- Sprung pin that locks a cart's folding handle upright. It slides crosswise in the handle's leg.
- Datum: the leg's centre; plus is outward.
- The leg is a 20 mm square tube with a 1.5 mm wall. It has a 10.15 mm hole in the outer wall and a 5.2 mm hole in the inner one.
- The lock plate is 2 mm thick, with its near face at +11.6 mm and a 9.6 mm hole. The pin must seat there without play, and draw back clear of the face.
- Spring: 9.6 mm outside, 7.6 inside, between the pin's nose and the inner wall; 16 mm long when the pin is out.
- A 4 mm DIN 6799 clip, 0.7 mm thick, stops the pin against the inner wall.
- A 2 mm wire rope pulls it inward.
- Side load at the plate: 3.6 kN.
- Four per cart: 40,000 a year.

Both walls of the leg guide the pin: a 10 mm nose in the outer one and a 5 mm stem in the inner one. Between them a 7 mm pilot centres the spring, and its shoulder meets the inner wall after 6 mm of travel. The tip stands at +17 mm, so it needs 5.4 mm to clear the plate.

The nose tapers 7 degrees a side over 6 mm and wedges in the 9.6 mm hole with about 1 mm of travel left for wear. Tan 7° is 0.12, so friction at the hole and in the leg's walls keeps a side load from pushing it out.

With 3.6 kN at mid-plate, the inner wall pushes back with about 650 N, which bends stem and pilot to roughly 300 MPa. Boron steel 23MnB4, hardened to class 8.8 (640 MPa), takes that.

At 40,000 a year the pin is cold headed, with a rolled clip groove, and zinc plated. A 2.2 mm hole, 10 mm deep, in the stem's end takes the rope for swaging.

The model, in CadQuery:

```python
"""Plunger. Its nose points along +z; the cable is swaged into the stem."""

from math import radians, tan
import cadquery as cq

SMALL_SIZE, SMALL_WALL = 20, 1.5
HALF = SMALL_SIZE / 2
HALF_BORE = SMALL_SIZE / 2 - SMALL_WALL
NOSE_D = 10
PILOT_D = 7
STEM_D = 5
NOSE_TIP, NOSE_ROOT, STEM_END, LOCK_TRAVEL = 17, 7.5, -23, 6
TAPER_L, TAPER = 6, 7  # degrees a side: too slim to be pushed out by the handle
CABLE_HOLE = 2.2
CABLE_GRIP = 10
STEM_CLIP_GROOVE, STEM_CLIP_T = 4, 0.7
CLIP_PLAY = 0.05


def ring(outside, bore, length):
    return cq.Workplane("XY").circle(outside / 2).circle(bore / 2).extrude(length)


def plunger_profile():
    nose, pilot, stem, shoulder = NOSE_D / 2, PILOT_D / 2, STEM_D / 2, LOCK_TRAVEL - HALF_BORE
    return [(0, NOSE_TIP), (nose - TAPER_L * tan(radians(TAPER)), NOSE_TIP), (nose, NOSE_TIP - TAPER_L), (nose, NOSE_ROOT),
            (pilot, NOSE_ROOT), (pilot, shoulder), (stem, shoulder), (stem, STEM_END), (0, STEM_END)]


groove = STEM_CLIP_T + CLIP_PLAY
pilot_root = cq.selectors.BoxSelector(
    (-NOSE_D / 2 + 0.5, -NOSE_D / 2 + 0.5, NOSE_ROOT - 0.5),
    (NOSE_D / 2 - 0.5, NOSE_D / 2 - 0.5, NOSE_ROOT + 0.5),
    boundingbox=True,
)

plunger = (
    cq.Workplane("XZ")
    .polyline(plunger_profile())
    .close()
    .revolve(360, (0, 0, 0), (0, 1, 0))
    .edges(pilot_root)
    .fillet(0.3)
    .faces(">Z")
    .edges()
    .fillet(1)
    .cut(ring(STEM_D, STEM_CLIP_GROOVE, groove).translate((0, 0, -HALF - groove)))
    .faces("<Z")
    .workplane(origin=(0, 0, STEM_END))
    .hole(CABLE_HOLE, CABLE_GRIP)
)

result = plunger
```
